A rechargeable battery pack has one button, which switches it on and shows its charge. Design the piece that the finger touches.

All depths are from the outer face of the pack's end wall.

- Wall: 1.3 mm thick, with a round hole of 7.4 mm.
- Switch below it: plunger 2.8 mm across, its top 4.5 mm deep, travel 0.25 mm. The switch's 5.1 mm square body begins 4.95 mm deep.
- Inside the wall, a ledge starts 4.6 mm from the hole's axis.
- The key is dropped in from inside before the pack is shut for good; it must not fall out, rattle far or hold the switch down.
- It should be easy to find by touch, yet hardly stand out, as the pack is handled and pocketed.
- Two packs per set, 200,000 keys a year.

With the pack shut for good, the key has to be trapped by its own shape. A flange, 8.4 mm across and 1 mm thick, lies under the 7.4 mm hole and inside the ledge. There is 0.35 mm between flange and wall, so tolerances cannot press the key onto the switch.

The body is 7 mm across, which gives 0.2 mm of play all round. A central stem, 2.2 mm thick at its foot, reaches down to the plunger. Between stem and skirt the key is hollow, which keeps skirt and roof at 1.1 to 1.2 mm. The stem itself is solid, and 2.3 mm thick where it meets the roof, so as drawn it will leave a sink mark in the middle of the top. Before the mould is made, the stem must get a 1 mm hole from its foot, 3.2 mm deep, which leaves 0.6 mm of wall round it.

The top has a raised ring only 0.1 mm above the wall, round a middle 0.2 mm lower. A fingertip feels the ring, but little can press the key by accident.

It is moulded in polycarbonate, tough in so thin a roof. The mould parts under the flange, where the gate is hidden.

The model, in CadQuery:

```python
"""Gauge key, with its outer side up. Heights count from the pack's other end: the wall's outer face is at z = 75."""

import cadquery as cq

PACK_L = 75
PACK_CAP_WALL = 1.3
GAUGE_KEY_D = 7
GAUGE_BOARD = (38, 24.4, 1)
GAUGE_Z = 68
SMALL_SWITCH = (5.1, 1.5)
GAUGE_FLANGE = (0.7, 1)
KEY_PLAY = 0.35  # over the flange, so that no tolerance holds the switch down


def turned(profile):
    """A body of revolution about z from (radius, z) points."""
    return cq.Workplane("XZ").polyline(profile).close().revolve(360, (0, 0, 0), (0, 1, 0))


r, under = GAUGE_KEY_D / 2, PACK_L - PACK_CAP_WALL
foot, rim, low = GAUGE_Z + GAUGE_BOARD[2] + SMALL_SWITCH[1], r + GAUGE_FLANGE[0], under - KEY_PLAY - GAUGE_FLANGE[1]
key = turned([
    (0, foot),
    (1.1, foot),
    (1.15, under),
    (r - 1.1, under),
    (r - 1.05, low),
    (rim, low),
    (rim, under - KEY_PLAY),
    (r, under - KEY_PLAY),
    (r - 0.02, PACK_L - 0.2),
    (r - 0.3, PACK_L + 0.1),
    (r - 1, PACK_L + 0.1),
    (r - 1.4, PACK_L - 0.1),
    (0, PACK_L - 0.1),
])

result = key
```
